A drone's camera sits in a two-part head that tilts from level to straight down; this is the right half. Datum: tilt axis along x, lens along +y, z up, joint with the left half at x = 0.

- Axle 2 mm across on the tilt axis. The fork's boss, 4 mm across, ends at x = 7.85; the fork's face is at x = 9.
- Camera: body 8.4 mm square from y = 2 to 7.5, M7 barrel, bezel 11 mm across with its back at y = 8.95. It is glued to this half.
- A spring leg at x = 7.8 pushes with 0.8 N on a point at y = -1.3, z = 3.8.
- The left half has pockets 2 x 1.75 x 0.9 mm deep at y = 8.2, z = ±5.2.
- A 0.8 mm lead leaves at the rear and must not kink over the 90° travel.
- Behind the axis, swing within 8 mm radius. Ahead of it, reach at most 25 mm.
- Shade the glass from overhead sun.
- Outdoors, 0 to 40 °C; 30,000 a year.

Splitting the head on the lens's centre plane lets each half close round the camera from the side, and each half leaves its injection mould without slides. ABS bonds well at the joint, and the loads in normal running are under 1 N. Walls are 1.1 mm.

A bulkhead from y = 7.6 to 8.8 fits between the camera's body and its bezel, so the barrel is trapped along the lens. The glue keeps the camera from turning in the round hole. Two keys on the bulkhead's edge enter the left half's pockets and line the halves up in height.

The bore is 2.1 mm for the 2 mm axle. Round it a boss ends at x = 7.75, 0.1 mm from the fork, and sets the side play. A pin of 1.6 mm, 4 mm from the axis, takes the spring's leg.

The rear corners swing at 7.5 mm. The hood reaches y = 16.4 above the glass but only 9.8 below it, which gives shade without blocking the view down. Half of a 2.2 x 4.7 mm slot at the rear lets the lead swing as the head tilts.

CAD program (CadQuery, mm):

```python
"""Right camera shell."""

import math
import cadquery as cq

SHUT_DRAFT = 3
CORNER = 0.6
HEAD_BORE = 2.1
FORK_BOSS_D = 4
FORK_BOSS_X = 7.85
TILT = 45  # below level, the middle of the travel, where CRANK_ANGLE holds; the head is drawn level
HEAD_HALF, HEAD_FLAT, HEAD_WALL, HEAD_LEAN, BULKHEAD = 7.6, 4, 1.1, 0.02, (7.6, 8.8)
HEAD_MIDDLE = [(-5, -3), (-0.8, -7.5), (9.8, -7.5), (16.4, 7.5), (-0.8, 7.5), (-5, 3)]  # along the lens, up
HEAD_SIDE = [(-2.6, -1.8), (-0.6, -4), (9.8, -4), (12, 4), (-0.6, 4), (-2.6, 1.8)]
HEAD_KEYS, HEAD_LEAD = [(8.2, -5.2), (8.2, 5.2)], (1.1, 5.8, 2.2)  # the lead's slot: lower end, upper end, width
BARREL_D = 7
LINK_ANGLE = -26
CRANK = 4
CRANK_PIN = (1.6, 1.25)


def polar(radius, angle):
    return radius * math.cos(math.radians(angle)), radius * math.sin(math.radians(angle))


CRANK_ANGLE = LINK_ANGLE + 90
SHUT_SLOPE = math.tan(math.radians(SHUT_DRAFT))


def rounded(room, radius):
    """A room with its corners rounded, but for those in the plane where it is open."""
    flat = HEAD_FLAT - 0.4 * HEAD_WALL

    def blunt(edge):  # the slight bend across the front, out beyond the hood
        center = edge.Center()
        return abs(center.x - flat) < 0.01 and center.y > 17

    return cq.Workplane(obj=room).edges("not <X").filter(lambda edge: not blunt(edge)).fillet(radius)


def head_body(inset=0, start=0):
    """The right half of the camera head; y runs along the lens. Inset, it runs out through the hood, and leans as steel that shuts on steel must."""
    def shrunk(outline, e, front):
        (a0, h0), (a1, h1), (a2, _), (a3, _) = outline[:4]
        return [(a0 + e, h0 + 0.4 * e), (a1 + 0.4 * e, h1 + e), (a2 + front, h1 + e), (a3 + front, -h1 - e), (a1 + 0.4 * e, -h1 - e), (a0 + e, -h0 - 0.4 * e)]

    flat, lean = HEAD_FLAT - 0.4 * inset, SHUT_SLOPE if inset else HEAD_LEAN
    sections = []
    for x, outline, e in ((start, HEAD_MIDDLE, inset + lean * start), (flat, HEAD_MIDDLE, inset + lean * flat), (HEAD_HALF - inset, HEAD_SIDE, 0.4 * inset)):
        points = shrunk(outline, e, 8 - 2 * e if inset else -e)
        sections.append(cq.Wire.makePolygon([cq.Vector(x, a, h) for a, h in points], close=True))
    return cq.Workplane(obj=cq.Solid.makeLoft(sections, True))


def head_rooms():
    """Behind the bulkhead and inside the hood."""
    bulkhead = (
        cq.Workplane("XY")
        .polyline([(-10, BULKHEAD[0] + 0.1), (10, BULKHEAD[0] - 0.1), (10, BULKHEAD[1] + 0.1), (-10, BULKHEAD[1] - 0.1)])
        .close()
        .extrude(10, both=True)
    )
    rooms = head_body(HEAD_WALL, -1).cut(bulkhead)
    return [rounded(room, CORNER) for room in rooms.solids().vals()]


def head_half():
    half = head_body()
    for room in head_rooms():
        half = half.cut(room)
    fork_boss = (
        cq.Workplane("YZ")
        .workplane(offset=HEAD_HALF - 0.5)
        .circle(FORK_BOSS_D / 2)
        .extrude(FORK_BOSS_X - 0.1 - HEAD_HALF + 0.5)
    )
    crank = polar(CRANK, CRANK_ANGLE + TILT)  # its pin takes the spring's leg
    crank_boss = (
        cq.Workplane("YZ")
        .workplane(offset=HEAD_FLAT)
        .pushPoints([crank])
        .circle(1.3)
        .extrude(HEAD_HALF - HEAD_FLAT)
        .cut(head_body(HEAD_WALL / 2))
    )
    crank_pin = (
        cq.Workplane("YZ")
        .workplane(offset=HEAD_HALF)
        .pushPoints([crank])
        .circle(CRANK_PIN[0] / 2)
        .extrude(CRANK_PIN[1])
    )
    bore = cq.Workplane("YZ").circle(HEAD_BORE / 2).extrude(10)
    barrel = (
        cq.Workplane("XZ")
        .workplane(offset=-BULKHEAD[0] + 0.5)
        .circle(BARREL_D / 2 + 0.05)
        .extrude(-2.5)
    )
    low, high, width = HEAD_LEAD
    lead = (  # the lead swings in it as the head tilts
        cq.Workplane("XZ")
        .center(0, (low + high) / 2)
        .slot2D(high - low, width, 90)
        .extrude(8)
    )
    return half.union(fork_boss).union(crank_boss).union(crank_pin).cut(bore).cut(barrel).cut(lead)


keys = cq.Workplane("YZ").pushPoints(HEAD_KEYS).rect(0.9, 1.6).extrude(-0.8)  # keys for the other half

result = head_half().union(keys)
```
